A crank rocks each wing of a tiny flapping craft through one of these rods. Take the crank pin's axis as datum.

The crank pin is 0.6 mm wire, straight for 1.2 mm, with a bend of 1 mm radius at each end. The rod has to be threaded over those bends. The wing's pin is 0.5 mm wire, parallel to the first and 15.2 mm away. It passes through a beam 1.6 mm high, level with the crank pin's middle, and must be held on both sides of that beam.

Watch the wing's spar. It is 1.2 mm thick, runs past the wing pin with its centre line up to 1.3 mm to one side, and closes to 29 degrees from the rod's line, crossing it.

The force is up to 1.4 N, push and pull, 17 times a second. The joints get a drop of oil. Quantity: 40 a year.

Holding the pin on both sides of the beam calls for a fork at the wing end, with a plain eye at the crank. The fork's depth follows from the spar. With the web 6.5 mm from the pin, its centre is 6.5 × sin 29° − 1.3 = 1.85 mm from the spar's line. Half the spar and half the 0.9 mm web take 1.05 mm, which leaves about 0.8 mm. A fork 4.5 mm deep would hit the spar.

The gap is 1.9 mm, for 0.3 mm of play over the beam, between prongs 0.6 mm thick.

The shank is 0.8 by 1.2 mm. With a resin stiffness of 2,000 MPa it buckles at about 4.4 N, three times the push.

I print the rod in resin on its side and drill it: 0.7 mm in the eye to run, 0.5 mm in the fork to grip the pin. The eye's mouths are widened by 0.25 mm all round so that it passes the crank's bends.

CAD program (FreeCAD, mm):

```python
"""Rod."""

import FreeCAD as App
import Part
from FreeCAD import Vector

ROD_LENGTH = 15.2
CRANK_HOLE = 0.7
PIN_SEAT = 0.5  # the fork holds the wing's pin without play
DRILL_STOCK = 0.01  # the holes close up by 0.1 or more in printing and are drilled to size; they are drawn just under the drill
LEAD_IN = 0.15
BEAM_H = 1.6
BAR_EDGE = 0.15
SHANK_W, SHANK_H = 0.8, 1.2
EYE_D, PRONG_D = 2, 1.8
EYE_LEAD_IN = 0.25  # just deep enough for the eye to pass the crank's bends
FORK_W, PRONG = 0.9, 0.6
FORK_LENGTH = 6.5
FORK_PLAY = 0.3
FORK_GAP = BEAM_H + FORK_PLAY
FORK_H = FORK_GAP + 2 * PRONG


def pin_hole(shape, at, diameter, length, lead_in=LEAD_IN):
    """Cuts an upright hole for a drill of that diameter, centred on at, with a lead-in at both ends."""
    radius = (diameter - DRILL_STOCK) / 2
    shape = shape.cut(Part.makeCylinder(radius, length, at - Vector(0, 0, length / 2)))
    for end in (1, -1):
        base = at + Vector(0, 0, end * (length / 2 - lead_in))
        shape = shape.cut(Part.makeCone(radius, radius + lead_in, lead_in, base, Vector(0, 0, end)))
    return shape


EYE_HOLE = (Vector(0, 0, 0), CRANK_HOLE, SHANK_H)
FORK_HOLE = (Vector(ROD_LENGTH, 0, 0), PIN_SEAT, FORK_H)

web = ROD_LENGTH - FORK_LENGTH

parts = []
for z in (FORK_GAP / 2, -FORK_H / 2):
    parts.append(Part.makeBox(FORK_LENGTH, FORK_W, PRONG, Vector(web, -FORK_W / 2, z)))
    parts.append(Part.makeCylinder(PRONG_D / 2, PRONG, Vector(ROD_LENGTH, 0, z)))
parts.append(Part.makeCylinder(FORK_W / 2, FORK_H, Vector(web, 0, -FORK_H / 2)))

shank = Part.makeBox(web, SHANK_W, SHANK_H, Vector(0, -SHANK_W / 2, -SHANK_H / 2))
shank = shank.makeFillet(BAR_EDGE, [e for e in shank.Edges if e.BoundBox.XLength > web / 2])
parts.append(shank)

eye = Part.makeCylinder(EYE_D / 2, SHANK_H, Vector(0, 0, -SHANK_H / 2))
rod = eye.multiFuse(parts).removeSplitter()
rod = pin_hole(rod, *EYE_HOLE, EYE_LEAD_IN)
rod = pin_hole(rod, *FORK_HOLE)

result = rod
Part.show(result)
```
